Please fill the sharp corner between a drone's body and the underside of its wing, on the right side, so that air at 100 km/h leaves it cleanly. Stations run back from the nose, x outward from the centre plane, z up from the ground.

| Station | Wing underside, z | Body's x at that height | Body's x 14 mm lower |
|---|---|---|---|
| 690 | 219 | 91 | 106 |
| 780 | 208 | 106 | 113 |
| 900 | 210 | 103 | 108 |
| 996 | 217 | 96 | 100 |

We'll send both surfaces as files. The wing's leading edge is at station 675 and its trailing edge at 1000. The body stops 2 mm below the wing; its x at the wing's height is its side carried on upward. The wing comes off upward for transport, so the piece stays on the body, and the wing must not rest on it. The body is a moulded shell, true to a few tenths. Expect rain, and sun that heats the skin to 70 °C. We need 150 a year.

The body's side is doubly curved and 150 a year won't pay for a mould, so I print the piece in PA12 powder and paint it. It is bonded to the body only, with 0.15 mm left sideways for glue; at the front, where the body's side leans most, that is 0.09 mm square to the surface. The piece's top 1.3 mm stands above the body's edge and is not bonded.

Its top follows the wing's underside 0.7 mm below it, so scatter in the wing's skin doesn't make the wing sit on the fillet.

It runs from station 690 to 996. The height grows from 4 mm at the front to 14 mm between stations 780 and 900, then falls to 6 mm, so the air meets only a low step at the front. At its tallest it reaches about 17 mm out under the wing, with a hollow curve between the two legs. Both long edges end 1 mm thick. A feather edge would be smoother, but it would print ragged and chip when the wing is lifted off.

The model, in CadQuery:

```python
"""Root fillet. The pod is the drone's body. x runs outward to the right and z up from the ground; y points forward from the nose, so a station is -y."""

import math
import cadquery as cq

BOND, SKIN_GAP = 0.2, 0.35  # glue line; room for the unmoulded outside of a skin
POD_ROWS = [
    (0, 7, 78, 73, 84, 2, 2),
    (8, 24, 79, 63, 99, 2, 2),
    (25, 43, 81, 52, 122, 2.1, 2),
    (65, 72, 86, 36, 160, 2.3, 2),
    (135, 111, 93, 21, 205, 2.6, 2.1),
    (224, 136, 102, 12, 238, 3, 2.2),
    (366, 147, 110, 8, 256, 3.4, 2.2),
    (510, 143, 114, 7, 251, 3.8, 2.3),
    (650, 136, 116, 7, 240, 4.2, 2.6),
    (830, 122, 118, 7, 238, 5, 4),
    (940, 114, 118, 7, 238, 5.5, 5),
    (1015, 108, 118, 21, 238, 5.5, 5.5),
]
RIDGE, RIDGE_FADE = 6, 9  # how far the side ridge stands out, and the height over which it blends in
FILLET_ROWS, FILLET_EDGE = [(690, 4), (720, 10), (780, 14), (900, 14), (960, 12), (996, 6)], 1  # the blend from pod to wing: station, height
WING_LE = 675
WING_Z = 230
INCIDENCE = 2
ROOT_CHORD = 325
FOIL_DOWN = 0.055
TRAILING = 1.3
WING = cq.Location(cq.Vector(0, -WING_LE, WING_Z), cq.Vector(1, 0, 0), INCIDENCE)


def smooth(rows, x):
    """The row at x, on curves through the rows that never overshoot."""
    rates = [[(v - u) / (b[0] - a[0]) for u, v in zip(a, b)] for a, b in zip(rows, rows[1:])]
    slopes = [rates[0], *([2 * p * q / (p + q) if p * q > 0 else 0 for p, q in zip(a, b)] for a, b in zip(rates, rates[1:])), rates[-1]]
    k = max([0] + [i for i, row in enumerate(rows[:-1]) if row[0] <= x])
    h = rows[k + 1][0] - rows[k][0]
    t = (x - rows[k][0]) / h
    return [(1 + 2 * t) * (1 - t) ** 2 * a + t * (1 - t) ** 2 * h * p + t * t * (3 - 2 * t) * b + t * t * (t - 1) * h * q for a, b, p, q in zip(rows[k], rows[k + 1], slopes[k], slopes[k + 1])]


def pod_point(station, t):
    """A point on the pod's right side: t is -1 on the keel, 0 on the ridge and 1 on the crown."""
    _, half, ridge_z, keel, crown, n_below, n_above = smooth(POD_ROWS, station)
    high, n = (crown - ridge_z, n_above) if t > 0 else (keel - ridge_z, n_below)
    a, ridge = abs(t) * math.pi / 2, RIDGE * min(half / 90, 1)
    r = (math.cos(a) ** n + math.sin(a) ** n) ** (-1 / n)
    rise = high * r * math.sin(a)
    return cq.Vector((half - ridge + ridge * math.exp(-abs(rise) / RIDGE_FADE)) * r * math.cos(a), -station, ridge_z + rise)


def pod_section(station):
    """The pod's outline at a station: one curve below the ridges and one above."""
    steps, arcs = [0, 0.05, 0.11, 0.19, 0.28, 0.38, 0.48, 0.58, 0.7, 0.84, 1], []
    for way in (-1, 1):
        half = [pod_point(station, way * t) for t in steps]
        arcs.append(cq.Edge.makeSpline(half + [cq.Vector(-p.x, p.y, p.z) for p in half[-2::-1]], parameters=steps + [2 - t for t in steps[-2::-1]]))
    return cq.Wire.assembleEdges(arcs)


def pod_form():
    last = POD_ROWS[-1][0]
    return cq.Solid.makeLoft([pod_section(last * (k / 27) ** 1.9) for k in range(28)])


def wall_point(pod, station, z):
    """The point on the pod's right side at a station and height, clear of the glue."""
    across = cq.Edge.makeLine(cq.Vector(0, -station, z), cq.Vector(300, -station, z)).intersect(pod)
    return cq.Vector(max(v.X for v in across.Vertices()) + 0.75 * BOND, -station, z)


def foil_height(u, chord, height):
    return 10 * height * chord * (0.2969 * u**0.5 - 0.126 * u - 0.3516 * u**2 + 0.2843 * u**3 - 0.1036 * u**4) + math.copysign(TRAILING, height) * u


def foil_point(u, chord, height, inset=0.0):
    """(y, z) from the leading edge, at a part of the chord and so far inside the skin. A negative height is the underside."""
    if not u:
        return -inset, 0
    slope = (foil_height(u + 1e-5, chord, height) - foil_height(u - 1e-5, chord, height)) / (2e-5 * chord)
    shift = inset * math.copysign(1, height) / math.hypot(1, slope)
    return -u * chord - shift * slope, foil_height(u, chord, height) - shift


def under_wing(gap):
    """A curve so far below the centre wing's underside, in the aircraft's frame."""
    points = [cq.Vector(0, *foil_point((k / 12) ** 2, ROOT_CHORD, -FOIL_DOWN, -gap)) for k in range(13)]
    return cq.Edge.makeSpline(points, parameters=list(range(13))).moved(WING)


def roof_height(station):
    """The height of the fillet's top, just under the wing."""
    ahead = cq.Solid.makeBox(1000, 1000, 1000, cq.Vector(-500, -station, 0))
    return min(under_wing(2 * SKIN_GAP).intersect(ahead).Vertices(), key=lambda v: v.Y).Z


def fillet_section(pod, station):
    """The corner between the pod's right side and the wing, filled to a round."""
    roof, height = roof_height(station), smooth(FILLET_ROWS, station)[1]
    top, middle, foot = (wall_point(pod, station, roof - height * k / 2) for k in range(3))
    lip = top + cq.Vector((foot - top).Length + 2 * FILLET_EDGE, 0, 0)
    down = cq.Vector(0, 0, -FILLET_EDGE)
    along = (foot - middle).normalized()
    toe = foot + cq.Vector(-along.z, 0, along.x) * FILLET_EDGE
    return cq.Wire.assembleEdges(
        [
            cq.Edge.makeSpline([top, middle, foot]),
            cq.Edge.makeLine(foot, toe),
            cq.Edge.makeBezier([toe, top + down + cq.Vector(2 * FILLET_EDGE, 0, 0), lip + down]),
            cq.Edge.makeLine(lip + down, lip),
            cq.Edge.makeLine(lip, top),
        ]
    )


def make_root_fillet():
    (first, _), (last, _) = FILLET_ROWS[0], FILLET_ROWS[-1]
    pod = pod_form()
    sections = [fillet_section(pod, first + (last - first) * (1 - math.cos(math.pi * k / 14)) / 2) for k in range(15)]
    return cq.Workplane(obj=cq.Solid.makeLoft(sections))


result = make_root_fillet()
```
